The job is a level arm that holds a hand-sanitiser head out in front of a robot.

Distances run forward from the axis of the post that carries it. The post is a 10 mm square tube with an 8 mm bore; an L-shaped key, 7.8 mm square, is glued into both and reaches 32 mm along the arm. An M4 tie rod passes vertically at 13 mm, with a nut above and below. The head pivots at 273 mm on a level M3 bolt. Its yoke is 11 mm wide inside and has a 0.5 mm washer on each side. A 2 mm spring pin, pressed in across the arm at 267 mm, limits the tilt. The yoke's base swings 28.5 mm from the pivot.

Knocks on the head: 30 N down at 339 mm, or 20 N sideways. People stand close to it. Five are needed each year.

Yoke and washers leave 10 mm, and the key needs an 8 mm bore, so the arm is 10 mm square aluminium tube with a 1 mm wall. It is mitred at the post.

The critical place is the tie rod's hole at 13 mm, which takes 4.5 mm out of the top and bottom walls. The moment there is 30 × 326 = 9.8 N·m. Tube and glued key together keep about 88 mm³, so 111 MPa. Just past the key the plain tube sees 94 MPa. Both are under the 170 or so at which 6063-T6 yields.

The pivot hole is reamed to 3.1 mm, so the head doesn't rattle on its M3 bolt. The pin's hole is 2 mm, for a press fit. The tube ends 6 mm past the pivot, well inside the yoke's base.

It is sawn, drilled and painted pale grey.

CAD program (OpenSCAD, mm):

```openscad
// Boom. The origin is on the post's axis, at the tube's mid-height; x runs forward, y down and z to the robot's left.

$fn = 96;

CLEAR_4 = 4.5;
TUBE = 10;
TUBE_WALL = 1;
MAST_Y = -85;
PIVOT_Y = -358;
BOOM_NOSE = 6;
ROD_AHEAD = 13;
BOOM_L = MAST_Y - PIVOT_Y + BOOM_NOSE;
PIVOT_BORE = 3.1;
STOP_PIN_D = 2;
STOP_PIN_R = 6;
eps = 0.01;

// Square tube along x from a mitre through the origin; the short side is +y.
module mitred_tube(length) {
    half = TUBE / 2;
    bore = TUBE - 2 * TUBE_WALL;
    difference() {
        linear_extrude(TUBE, center = true)
            polygon([[-half, -half], [length, -half], [length, half], [half, half]]);
        translate([-TUBE, -bore / 2, -bore / 2])
            cube([length + TUBE + eps, bore, bore]);
    }
}

module hole(d) {
    cylinder(h = TUBE + 2 * eps, d = d, center = true);
}

difference() {
    mitred_tube(BOOM_L);
    // along y, which is down on this part
    translate([ROD_AHEAD, 0, 0]) rotate([90, 0, 0]) hole(CLEAR_4);
    translate([BOOM_L - BOOM_NOSE, 0, 0]) hole(PIVOT_BORE);
    translate([BOOM_L - BOOM_NOSE - STOP_PIN_R, 0, 0]) hole(STOP_PIN_D);
}
```
